Two level plates in a machine's head carry the bearings of two upright drum shafts. Their front edges are screwed to a wall; at the rear, something must hold them apart. That is this part.

- Plates: 8 mm thick, facing surfaces 64 mm apart, parallel so that the shafts turn freely.
- M5 × 16 screws come through both plates on the part's axis.
- A motor's flat side stands 7.9 mm from that axis and may shift 0.55 mm toward it.
- Worst load: a hand leaning on the upper plate with 220 N, taken by one part alone.
- Indoors, dry.
- Two per machine, 300 a year.

This can be a plain round post, turned from aluminium bar. What matters is its length of 64 mm and square ends, since they set the plates parallel; a lathe gives both.

The diameter is 10 mm. That leaves 2.9 mm to the motor, and 2.3 mm after the motor has shifted. Round the M5 thread a ring of 59 mm² remains, so 220 N gives 3.7 MPa. A thicker or steel post would gain nothing.

Each end is tapped 10 mm deep. A 16 mm screw through an 8 mm plate enters 8 mm, or 1.6 times its diameter, which is enough in aluminium and does not reach the bottom. The edges are chamfered by 0.5 mm so that no burr lifts a plate.

CAD program (CadQuery, mm):

```python
"""Drive pillar."""

import cadquery as cq

PITCH = {2: 0.4, 3: 0.5, 4: 0.7, 5: 0.8, 6: 1, 8: 1.25, 12: 1.75, 24: 3}  # metric coarse threads
LEAD_IN = 0.5
DRIVE_GAP = 32
PILLAR_D = 10


def tapped(body, face, size, depth):
    """Tapped holes; under a blind thread the drill runs on for three pitches."""
    pitch = PITCH[size]
    return body.faces(face).workplane().cboreHole(size - pitch, size, depth, depth + 3 * pitch)


PILLAR_THREAD = 10

pillar = (
    cq.Workplane("XY")
    .circle(PILLAR_D / 2)
    .extrude(2 * DRIVE_GAP)
    .faces("<Z or >Z")
    .edges()
    .chamfer(LEAD_IN)
)
pillar = tapped(pillar, "<Z", 5, PILLAR_THREAD)
pillar = tapped(pillar, ">Z", 5, PILLAR_THREAD)

result = pillar
```
